- Front door of an electronics cabinet 381 mm wide; it opens 110 degrees for card changes.
- Datum: left side and floor, with y = 0 on the front frame's face and negative y toward the user; mm.
- It covers an opening from x = 19 to 341 and z = 62 to 630. A bezel begins above it at z = 673.
- Two concealed hinges at z = 135 and 555 turn about x = 374.5, y = -11.5. Their lugs fit against door inner faces 4.5 mm from that axis, at the front and at the right.
- Rubber bumpers at x = 12, z = 135 and 555, meet its inner face at y = -16.
- Keyed cam lock at x = 32, z = 274: double-D, 19.3 x 16.1.
- A stay's lug sits inside at x = 170, z = 74, and pulls with up to 398 N.
- A hand loads the free edge with 100 N.
- Wiped with diluted isopropanol. 150 a year.

Concealed hinges need a hollow edge to hide in, so the door is a pan: 2 mm DC01, laser-cut, four edges bent back, powder coated for wiping.

At 381 x 602 mm it matches the cabinet's width and overlaps the opening by 18 mm below and 16 mm above. It weighs about 4 kg.

The edges are 14 mm deep. That stiffens the sheet against a 100 N pull at the free edge and leaves 4 mm to the frame when shut. The hinge side limits the depth. As the door turns, the rear corner of its edge swings at a radius of √(7.5² + 6.5²) = 9.9 mm, and the frame is 11.5 mm from the axis. A 17 mm edge would swing at 12.3 mm and strike it.

The folded edges almost meet at the corners, so little dirt gets in. The lock hole has two flats, which stop the lock body from turning with the key.

The part in CadQuery (millimetres):

```python
"""Door.

The origin is the middle of its outer face, which lies at x = 190.5, y = -18, z = 345 in the brief's datum.
Here x points right, y up and z toward the user.
"""

import cadquery as cq

T, R = 2, 2  # thickness and inner bend radius
MID, BEND = T / 2, R + T
WIDTH = 381
DOOR_Z = 345
DOOR_H = 602
DOOR_D = 14
DOOR_LOCK_X = 32
DOOR_LOCK_Z = 274
LOCK_HOLE, LOCK_FLATS = 19.3, 16.1  # standard double-D hole of a 3/4 in cam lock


def section(plane, across, depth):
    """The section of a bent sheet, with its face at z = 0 and both edges folded back."""
    half = across / 2
    return (
        cq.Workplane(plane)
        .moveTo(-half, -depth)
        .lineTo(-half, -BEND)
        .tangentArcPoint((BEND, BEND))
        .lineTo(half - BEND, 0)
        .tangentArcPoint((BEND, -BEND))
        .lineTo(half, -depth)
        .lineTo(half - T, -depth)
        .lineTo(half - T, -BEND)
        .tangentArcPoint((-R, R))
        .lineTo(-half + BEND, -T)
        .tangentArcPoint((-R, -R))
        .lineTo(-half + T, -depth)
        .close()
    )


def pan(width, height, depth):  # reliefs at the corners
    """A face at z = 0 with four edges folded back, and closed corners."""
    part = cq.Workplane()
    for plane, across, along in (("XZ", width, height), ("YZ", height, width)):
        side = across / 2 - MID
        sheet = section(plane, across, depth).extrude(along / 2 - BEND, both=True)
        flanges = (
            cq.Workplane(plane)
            .center(0, -(depth + BEND) / 2)
            .rarray(2 * side, 1, 2, 1)
            .rect(T, depth - BEND)
            .extrude(along / 2 - T - 0.3, both=True)
        )
        bent = sheet.union(flanges)
        part = part.union(bent) if part.solids().size() else bent
    return part


def double_d(diameter, flats):
    return cq.Sketch().circle(diameter / 2).rect(flats, 2 * diameter, mode="i")


lock_hole = (
    cq.Workplane("XY", origin=(DOOR_LOCK_X - WIDTH / 2, DOOR_LOCK_Z - DOOR_Z, 0))
    .placeSketch(double_d(LOCK_HOLE, LOCK_FLATS))
    .extrude(-T)
)

result = pan(WIDTH, DOOR_H, DOOR_D).cut(lock_hole)
```
